- Carries air and dirty water from a suction hose into the recovery tank of a scrubber-dryer, crossing the clean tank's hollow on the way.
- Datum: the recovery tank's inner wall face, on the part's level axis.
- The outer rear wall's face lies 109 to 122 mm behind the datum, because it slants. Both walls are 6 mm polyethylene and must end up watertight.
- Outside, a rubber hose elbow for a 38 mm spigot pushes on. Its straight socket runs from 127 to 141 mm behind the datum, then bends. The hose's bore is 32 mm.
- Inside, a rubber gooseneck for the same spigot has its straight socket from 10 to 40 mm ahead of the datum.
- Vacuum of 10 kPa; grit, hair and detergent.
- 1,500 pieces a year.

Two rubber sockets and two polyethylene walls set the terms. I use a straight length of HDPE pipe, because it welds to both walls and its smooth outside is already a spigot.

The outside is 38 mm for the sockets. A 3 mm wall gives a bore of 32 mm, the same as the hose, so hair and grit meet no narrower place here.

The length is 168 mm. The front end reaches 28 mm into the recovery tank, so the gooseneck grips over 18 mm. The rear end stops 140 mm behind the datum, 1 mm before the elbow's bend, and is gripped over 13 mm. That is short, but a longer pipe would run into the bend. The vacuum pulls this outer socket on.

Sawing to length and scraping the burr off both ends, where it would catch hair, is the only work, and nothing needs a bead or a thread.

CAD program (CadQuery, mm):

```python
"""Inlet pipe, stood on its front end: z = 0 lies 28 mm ahead of the datum, in the recovery tank, and z points rearward.
INLET_X gives both ends from the machine's origin, which lies 180 mm ahead of the datum."""

import cadquery as cq

INLET_PIPE = (38, 3)
INLET_X = (152, 320)

size = INLET_PIPE
length = INLET_X[1] - INLET_X[0]

tube = (
    cq.Workplane("XY")
    .circle(size[0] / 2)
    .circle(size[0] / 2 - size[1])
    .extrude(length)
)

result = tube
```
